A folded steel box on the side of a robot's base holds two cooling-water couplings and their hoses. It needs a cover that a fitter can take off with one key.

Datum is the lower left outer corner of the box's open side, seen from outside.

- The opening's outline is 277 wide and 270 high. Lips 24 deep run along the top and bottom edges, flush with the side walls.
- Captive M5 nuts sit in the lips, 25 in from each side and 16 from the top and bottom edges.
- No electrical parts are inside, so it need not be watertight.
- Someone may lean on it or push it with a boot: take 300 N in the middle.
- Spatter and dust outside.

300 a year.

A flat sheet is enough, as the box has its own lips and no seal is asked for. I cut it by laser from 3 mm S235 and paint it. Steel stands spatter and knocks, and a flat lid needs no bending.

It covers the box's whole outline, 277 x 270 mm, with 5 mm corner radii so that no sharp corner is left. Four 5.5 mm holes match the M5 nuts.

The thickness follows from the boot. 300 N in the middle of the 238 mm between the screw rows gives 300 x 238 / 4 = 17,850 N mm. On a strip 277 wide and 3 thick that is 43 MPa, with about 0.6 mm of give. The lid stays flat afterwards.

The part in OpenSCAD (millimetres):

```openscad
/*
Media lid.

The origin is the middle of the robot's base, at its underside; z points up and y out of the box.
The brief's datum lies at x = 490, y = 408, z = 20. Seen from outside, x runs to the left.
*/

$fn = 96;

CLEAR_M5 = 5.5;
SHEET = 3;                      // thickness of the lid
BOX_HALF = 298;

// media box
x0 = 213;
x1 = 490;
z0 = 20;
z1 = 290;
depth = 110;

corner_radius = 5;
screw_xs = [x0 + 25, x1 - 25];
screw_zs = [z0 + 16, z1 - 16];

module oblong(u0, u1, v0, v1, radius) {
    translate([u0 + radius, v0 + radius])
        offset(r = radius)
            square([u1 - u0 - 2 * radius, v1 - v0 - 2 * radius]);
}

// The profile's (u, v) are x and z; it is extruded toward -y.
module side_view(y) {
    translate([0, y, 0])
        rotate([90, 0, 0])
            children();
}

side_view(BOX_HALF + depth + SHEET)
    linear_extrude(height = SHEET)
        difference() {
            oblong(x0, x1, z0, z1, corner_radius);
            for (x = screw_xs, z = screw_zs)
                translate([x, z])
                    circle(d = CLEAR_M5);
        }
```
